Three times in each robot's wrist, so 4,500 times a year, a short shaft links a bevel gear to a belt pulley: 39 N m peak, 3,300 rpm, both directions. Distances are from the point where the gear's axis meets its partner's. The gear, with a 17 mm splined bore, sits from 20.5 to 44 with a 1 mm shim behind it. Ball bearings of 17 x 40 x 12 lie at 45 and at 100, a seal lip for 22 mm diameter runs between 60 and 67, and the pulley, also splined for 17 mm, fills 112 to 142. A cover leaves room up to 147. In one of the three places the partner gear's shaft, 30 mm across, runs on through the meeting point, so the first 15 mm are taken. Grease is on the gear's side only, and the belt pulls with about 0.9 kN.

The weakest place is the 14.5 mm neck where the gear's spline runs out. Torsion there is 39,000 / 599 = 65 MPa. The tooth force of 1.5 kN, 18 mm away, adds about 90 MPa of bending. Together that is near 145 MPa, which C45 bright bar bears without hardening throughout.

One thick part, 22 mm across from 57 to 100, does two jobs: its ends are the shoulders for both bearings, and its surface is the seal's track. Only that track is induction-hardened, to 52 HRC, and a small cone leads the seal onto it.

Everything else is 17 mm, so gear and inner bearing go on from one end, outer bearing and pulley from the other. Fine splines carry the torque, and one circlip groove at each end holds the stack. The shaft starts at 17, 2 mm clear of the shaft that crosses it, and ends at 145.5, just inside the cover.

The model, in build123d:

```python
"""Cross shaft."""

import math
from collections import namedtuple
from build123d import *

LEAD_IN = 0.8
RING_TIGHT = 0.012
CIRCLIP = {17: (1, 16.2, 1.1), 30: (1.5, 28.6, 1.6), 35: (1.5, 33, 1.6), 45: (1.75, 42.5, 1.85)}  # DIN 471: thickness, groove diameter, groove width
SPLINE = {17: (0.5, 32), 30: (0.6, 48), 45: (0.6, 73), 48: (0.8, 58)}  # involute, by outside diameter: module, teeth; 25 degrees and as deep as a gear
SPLINE_ANGLE = 25
SPLINE_PLAY = 0.04
RUN_OUT = 7
Form = namedtuple("Form", "outside inside grooves splines run_out", defaults=(None, (), (), RUN_OUT))  # of a turned piece; grooves: shaft diameter and z; splines: shaft diameter, free end and inner end


def polar(r, degrees, x=0, y=0):
    return x + r * math.cos(math.radians(degrees)), y + r * math.sin(math.radians(degrees))


def spline_root(d):
    module, teeth = SPLINE[d]
    return module * (teeth - 2.5)


def necks(form):
    """Where the hob runs out behind each spline: shaft diameter, neck diameter, start and end."""
    return [(d, spline_root(d) - 0.25, *sorted((inner, inner + math.copysign(form.run_out, inner - free)))) for d, free, inner in form.splines]


def shaft(*steps, chamfer=LEAD_IN):
    """The outside of a turned piece, from (diameter, start, end) of each step."""
    line = [(d / 2, z) for d, start, end in steps for z in (start, end)]
    (r0, z0), (r1, z1) = line[0], line[-1]
    return [(r0 - chamfer, z0), (r0, z0 + abs(chamfer)), *line[1:-1], (r1, z1 - abs(chamfer)), (r1 - chamfer, z1)]


def seal_lead(line, d, z, lead=0.5):
    """The step to a seal's track or seat has a cone, over which the seal slides on."""
    k = line.index((d / 2, z))
    return [*line[:k], (d / 2 - lead, z), (d / 2, z + 2), *line[k + 1:]]


MITRE_FRONT = 20.5
MITRE_BACK = 44
PULLEY_WIDTH = 30
INNER_D = 17
FORK_OUT = 112
CROSS_BEARINGS = (45, FORK_OUT - 12)
CROSS_SEAL = (22, 35, 7)
CROSS_TRACK = (CROSS_SEAL[0], CROSS_BEARINGS[0] + 12, CROSS_BEARINGS[1])
CROSS_START, CROSS_END, GEAR_SPLINE = 17, FORK_OUT + PULLEY_WIDTH + 3.5, MITRE_BACK - RUN_OUT
CROSS_SHAFT = Form(seal_lead(shaft((INNER_D, CROSS_START, 40), (INNER_D + RING_TIGHT, 40, CROSS_TRACK[1]), CROSS_TRACK, (INNER_D + RING_TIGHT, CROSS_BEARINGS[1], FORK_OUT + 4), (INNER_D, FORK_OUT + 4, CROSS_END)), *CROSS_TRACK[:2]), None,
                   [(INNER_D, MITRE_FRONT - 1.1), (INNER_D, FORK_OUT + PULLEY_WIDTH)], [(INNER_D, CROSS_START, GEAR_SPLINE), (INNER_D, CROSS_END, FORK_OUT + RUN_OUT)])
CUT = Mode.SUBTRACT


def outline(points, at=Plane.XY):
    """A sketch through (x, y) or (x, y, corner radius)."""
    with BuildSketch(at) as sketch:
        with BuildLine():
            Polyline(*[p[:2] for p in points], close=True)
        make_face()
        for x, y, r in [p for p in points if len(p) > 2 and p[2]]:
            fillet(sketch.vertices().sort_by_distance((x, y, 0))[0], r)
    return sketch.sketch


def turned(profile, at=Plane.XY, mode=Mode.ADD):
    """Revolves (radius, z) about the normal of `at`."""
    return revolve(outline(profile, Plane(at.origin, at.x_dir, -at.y_dir)), Axis(at.origin, at.z_dir), mode=mode)


def sleeve(d, z0, z1, hole=0):
    return [(hole / 2, z0), (d / 2, z0), (d / 2, z1), (hole / 2, z1)]


def half_tooth(r, module, teeth, pressure, backlash):
    """Half the angle that an involute tooth takes up at radius r."""
    pitch_r = module * teeth / 2
    base_r = pitch_r * math.cos(math.radians(pressure))
    involute = lambda radius: math.tan(math.acos(base_r / radius)) - math.acos(base_r / radius)
    return math.degrees((math.pi * module / 2 - backlash) / (2 * pitch_r) + involute(pitch_r) - involute(max(r, base_r)))


def spline_gaps(d, z0, z1):
    """Cuts a shaft's spline, with a tooth toward +x."""
    (module, teeth), root_r, top_r = SPLINE[d], spline_root(d) / 2, d / 2 + 0.05
    flank = lambda side, turn=0: [polar(r, turn + side * half_tooth(r, module, teeth, SPLINE_ANGLE, SPLINE_PLAY)) for r in (root_r, (root_r + top_r) / 2, top_r)]
    with BuildLine(mode=Mode.PRIVATE) as tooth:
        for side in (-1, 1):
            ThreePointArc(*flank(side))
        Line(flank(-1)[-1], flank(1)[-1])
        Line(flank(1)[0], flank(-1, 360 / teeth)[0])
    gaps = Face(Wire.make_circle(d), [Wire([edge.rotate(Axis.Z, 360 * k / teeth) for k in range(teeth) for edge in tooth.edges()])])
    extrude(Pos(0, 0, min(z0, z1)) * gaps, amount=abs(z1 - z0), dir=(0, 0, 1), mode=CUT)


def lathe(form):
    inside = form.inside or [(0, form.outside[0][1]), (0, form.outside[-1][1])]
    turned(form.outside + inside[::-1])
    for d, z in form.grooves:
        turned(sleeve(d + 1, z, z + CIRCLIP[d][2], CIRCLIP[d][1]), mode=CUT)
    for d, neck, start, end in necks(form):
        turned(sleeve(d + 1, start, end, neck), mode=CUT)
    for spline in form.splines:
        spline_gaps(*spline)


with BuildPart() as rod:
    lathe(CROSS_SHAFT)

result = rod.part
```
